Under a toy car's bonnet one pair of leads becomes four, on a small board. Design the lower half of its housing.

Datum: an upright friction pin for 4.9 mm holes, at a height 4.1 above the beam that it stands in; x runs forward from the pin. The board is 1.6 thick. It spans x = 6.7 to 28.3, is 7.8 wide at the back and widens to 20.7 from x = 22. Leads of 1 mm lie on top of it. Four pairs leave forward, at 2.7 and 8.1 to each side; the supply pair enters square through the right-hand slanted side at x = 12. The lid is 1.4 thick, with a step that reaches 0.8 inside, and the factory welds it on.

A beam leaves 12.3 mm on the left of the pin. The bonnet begins 4.1 above the pin's datum height.

The height is tight, so I stack it first. Floor, board, leads and lid have to share 7.8 mm, the thickness of the system's own beams. The base takes the lower 6.4 of it and leaves 1.4 for the lid.

It is an ABS tray with 1.4 mm walls that follows the board's outline. The board lies on a ledge about 1 mm wide all round. Below it the tray is hollow, which leaves 1.6 mm for solder. Above the board there is 1 mm for the leads and 0.8 for the lid's step.

Five notches, 2.4 mm wide, start level with the board's top, so each pair of leads runs out straight. At the narrow end a round eye with a standard pin hole snaps on the pin. The tray is 24 mm wide and clears the beam by 0.3. All of it leaves the mould in one straight pull.

The model, in CadQuery:

```python
"""Splitter base."""

import math
import cadquery as cq

PITCH = 8
BEAM_W = 7.4  # across the holes
BEAM_T = 7.8  # along the holes
HOLE_D = 4.9
RECESS_D, RECESS_H = 6.2, 0.8  # takes a pin's collar or lip
LAND = BEAM_T / 2 - RECESS_H  # half of a hole's bearing length
DRAFT = 0.6
SLOPE = math.tan(math.radians(DRAFT))


def turned(points):
    """A solid of revolution about the z axis, from (radius, height) corners."""
    return cq.Workplane("XZ").polyline(points).close().revolve(360, (0, 0), (0, 1))


def pin_hole():
    """The system's hole, along z, with a recess at each end."""
    r, big, end = HOLE_D / 2, RECESS_D / 2, PITCH / 2
    half = [(r + SLOPE * LAND, LAND), (big - 0.05, LAND), (big, end), (0, end)]
    return turned([*[(a, -h) for a, h in half[::-1]], (r, 0), *half])


def beam():
    """A beam of a single hole, along z."""
    r, end = BEAM_W / 2, BEAM_T / 2
    tip = r - SLOPE * end
    return turned([(0, -end), (tip, -end), (r, 0), (tip, end), (0, end)]).cut(pin_hole())


WALL = 1.4
BOARD_T = 1.6
SPLITTER = [(5, -5), (22, -12), (30, -12), (30, 12), (22, 12), (5, 5)]
SPLITTER_SEAM, SPLITTER_SPIGOT, LAMP_LEAD_D = 2.5, 0.8, 1
SPLITTER_BOARD_Z = SPLITTER_SEAM - SPLITTER_SPIGOT - LAMP_LEAD_D - BOARD_T
SPLITTER_OUTLETS = (-8.1, -2.7, 2.7, 8.1)
SPLITTER_INLET, INLET_ANGLE = (12, -7.2), -112


def splitter_outline(z=0.0, inset=0.0):
    outline = cq.Workplane("XY", origin=(0, 0, z)).polyline(SPLITTER).close()
    return outline.offset2D(-inset, "intersection") if inset else outline


floor = -BEAM_T / 2
part = (
    splitter_outline().extrude(floor, taper=DRAFT)
    .union(splitter_outline().extrude(SPLITTER_SEAM, taper=DRAFT))
    .union(cq.Workplane("XY").box(2.4, 5, 4).translate((4.4, 0, 0)))
    .union(beam())
)
for inset, depth in ((WALL, SPLITTER_BOARD_Z), (WALL + 1, floor + WALL)):  # the board lies on the ledge between them
    part = part.cut(splitter_outline(SPLITTER_SEAM, inset).extrude(depth - SPLITTER_SEAM, taper=DRAFT))

lead_z = SPLITTER_BOARD_Z + BOARD_T
outlets = (
    cq.Workplane("XY", origin=(0, 0, lead_z))
    .pushPoints([(SPLITTER[2][0], y) for y in SPLITTER_OUTLETS])
    .rect(4, 2.4 * LAMP_LEAD_D)
    .extrude(BEAM_T)
)
inlet = (
    cq.Workplane("XY", origin=(*SPLITTER_INLET, lead_z))
    .transformed(rotate=(0, 0, INLET_ANGLE))
    .rect(4, 2.4 * LAMP_LEAD_D)
    .extrude(BEAM_T)
)

result = part.cut(outlets).cut(inlet)
```
